The dust bin of a cleaning robot holds a pleated filter, 68 mm wide and 37 high, and no dust may get round it. The filter's clean face has a flat border, 4 mm wide, at both sides and along the foot; its two lower corners are rounded by 1 mm. Behind that face stand an upright rib at each side and a sill 3 mm high along the foot. When the bin is shut they are 1.86 mm away at the foot; the ribs' draft widens the gap to 2.25 mm at the top. The top edge is closed by the gasket of the bin's lid, so leave it alone. Suction of up to 7 kPa pushes the filter toward ribs and sill. Owners take the filter out to clean it, and the seal must come out with it in one piece. Plan for 300,000 a year.

The gap is too uneven for a hard edge: bin, filter and lid each add their tolerance. A soft foam takes it up. I choose 3 mm, which the gap squeezes to 62% of its thickness at the foot and 75% at the top. That leaves travel both ways if the gap varies.

It is a single U, 68 by 37 mm with strips 4 mm wide, so there are no joints at the lower corners where dust could creep through. The corners follow the filter's 1 mm rounding. The top is open, because the lid's gasket closes that edge; the uprights run to the full height to meet it.

Suction helps the seal. At most 0.007 × 68 × 37 = 18 N presses on the 470 mm² or so of foam that ribs and sill back, 0.04 MPa.

A flat shape of constant thickness is die cut from sheet and stuck to the filter's border, so it leaves the bin with the filter.

The model, in FreeCAD:

```python
"""Filter seal. Foam, stuck to the sides and foot of the filter's clean face."""

import FreeCAD as App
import Part
from FreeCAD import Vector

COVE = 1                                 # radius of the two lower corners
Z_BIN = 34.3
Z_BIN_RIM = 73.3
BIN_WALL = 2
FILTER = (-12, 56)
FILTER_FRAME = 4
FILTER_SEAL = 3

(x0, x1), high, w = FILTER, Z_BIN_RIM - Z_BIN - BIN_WALL, FILTER_FRAME
seal = Part.makeBox(x1 - x0, high, FILTER_SEAL, Vector(x0, 0, 0))
corners = [e for e in seal.Edges if e.BoundBox.ZLength > FILTER_SEAL / 2 and e.CenterOfMass.y < 0.01]
seal = seal.makeFillet(COVE, corners)
seal = seal.cut(Part.makeBox(x1 - x0 - 2 * w, high, FILTER_SEAL + 2, Vector(x0 + w, w, -1)))

result = seal
Part.show(result)
```
